The top of a food mill's plastic knob is open, and this part closes it under the palm. Taking the knob's rim as the datum, the rim is 36.6 mm across with a 1 mm rounded edge, and below it the knob narrows at 13.5 degrees a side. Inside the rim the knob's wall, 2 mm thick, rises inward by 1.2 mm. A fixed steel pin ends 4 mm above the rim, and the knob spins round it, so the two must not touch. The part must stay on for good through dishwashing and hard use, with no separate fastener. Yearly need: 100,000.

The knob's taper is the fastening. A skirt 4.5 mm long is drawn straight, slipped over the rim and rolled in at 13.5 degrees. Its end then closes to 17.2 mm radius under a rim of 18.3 mm, so it cannot pull off, and no glue or screw is needed.

Stainless 304 sheet of 0.4 mm stands the dishwasher and is thin enough to roll without crushing the plastic. The shape is a shallow draw: a low cone that lies on the sloping top of the knob's wall and ends in a flat 15 mm across, with rounded corners for the palm. It rises 6.3 mm inside, which leaves 2.3 mm over the pin's end.

CAD program (FreeCAD, mm):

```python
"""Cap."""

from math import radians, tan

import FreeCAD as App
import Part
from FreeCAD import Vector

KNOB_R = 11.2
KNOB_H = 29.5
KNOB_TAPER = 13.5
EDGE_R = 1
CAP_T = 0.4
CAP_SKIRT, CAP_RISE, CAP_TOP_R = 4.5, 6.3, 7.5
KNOB_LEAN = tan(radians(KNOB_TAPER))
KNOB_TOP_R = KNOB_R + KNOB_H * KNOB_LEAN


def sheet_section(points, radii, t):
    """A section through formed sheet: a line with two rounded corners, and thickness t to its left."""
    points = [Vector(x, 0, z) for x, z in points]
    normals = []
    for p, q in zip(points, points[1:]):
        d = (q - p).normalize()
        normals.append(Vector(-d.z, 0, d.x))

    def side(distance):
        """Start, then the start, middle and end of each corner's arc, then the end."""
        line = [points[0] + normals[0] * distance]
        for p, r, n0, n1 in zip(points[1:-1], radii, normals, normals[1:]):
            # both corners turn right, so the arc centres lie on the right of the line
            centre = p - (n0 + n1) * (r / (1 + n0.dot(n1)))
            for n in (n0, (n0 + n1).normalize(), n1):
                line.append(centre + n * (r + distance))
        line.append(points[-1] + normals[-1] * distance)
        return line

    inner = side(0)
    outer = side(t)[::-1]
    curves = [
        Part.LineSegment(inner[0], inner[1]),
        Part.Arc(inner[1], inner[2], inner[3]),
        Part.LineSegment(inner[3], inner[4]),
        Part.Arc(inner[4], inner[5], inner[6]),
        Part.LineSegment(inner[6], inner[7]),
        Part.LineSegment(inner[7], outer[0]),
        Part.LineSegment(outer[0], outer[1]),
        Part.Arc(outer[1], outer[2], outer[3]),
        Part.LineSegment(outer[3], outer[4]),
        Part.Arc(outer[4], outer[5], outer[6]),
        Part.LineSegment(outer[6], outer[7]),
        Part.LineSegment(outer[7], inner[0]),
    ]
    return Part.Face(Part.Wire([curve.toShape() for curve in curves]))


def cap_section(corner, end):
    """Inside of the cap, from its middle over the corner to the end of the skirt."""
    return sheet_section([(0, CAP_RISE), (CAP_TOP_R, CAP_RISE), corner, end], [6, EDGE_R], CAP_T)


section = cap_section((KNOB_TOP_R, 0), (KNOB_TOP_R - CAP_SKIRT * KNOB_LEAN, -CAP_SKIRT))

result = section.revolve(Vector(0, 0, 0), Vector(0, 0, 1), 360)
Part.show(result)
```
